A coloured strip on each side of a cable stripping machine's cabinet is to rise from a level strip near the foot to the cabinet's top, so that the two read as one band. From the cabinet's front and the ground, the level strip is 36 mm high with its top edge at 171 mm, and its front end, cut at 9.5 degrees to the vertical and leaning forward, meets that edge 124.9 mm back; the steel side is flat from 22 mm back and ends at 708 mm. The strip carries no load but is touched when the machine is moved, must stand temperature changes of 20 K indoors, and is needed 300 times a year.

This is a visible part without load, so I cut it from 2 mm coloured acrylic. The colour goes right through, and the laser needs no tool for 300 pieces a year.

The outline is a parallelogram that carries on the level strip's 9.5 degree end. It is 36 mm wide, measured level, to match that strip's height, and rises from 171.5 to 708 mm. At the top it starts 35 mm behind the front, 13 mm clear of the rounded corner, so it lies flat all over.

Acrylic grows more than steel, by about 58 millionths per kelvin. Over the strip's 544 mm and 20 K this makes 544 x 0.000058 x 20 = 0.63 mm, or about 0.3 mm at each end. A gap of 0.5 mm above the level strip takes it, and elastic foam tape lets the strip move on the steel.

Both faces are alike, so one shape serves both sides of the machine.

The model, in CadQuery:

```python
"""Upright trim."""

import math
import cadquery as cq

CAB_Z1 = 708
TRIM_W = 36
TRIM_T = 2
TRIM_Z = 135
TRIM_Y0 = 35
TRIM_SLANT = 9.5


def trim_y(z):
    return TRIM_Y0 + (CAB_Z1 - z) * math.tan(math.radians(TRIM_SLANT))


TRIM_FOOT = TRIM_Z + TRIM_W + 0.5
UPRIGHT_TRIM = [(trim_y(TRIM_FOOT), TRIM_FOOT), (trim_y(TRIM_FOOT) + TRIM_W, TRIM_FOOT), (TRIM_Y0 + TRIM_W, CAB_Z1), (TRIM_Y0, CAB_Z1)]

result = cq.Workplane("XY").polyline(UPRIGHT_TRIM).close().extrude(TRIM_T)
```
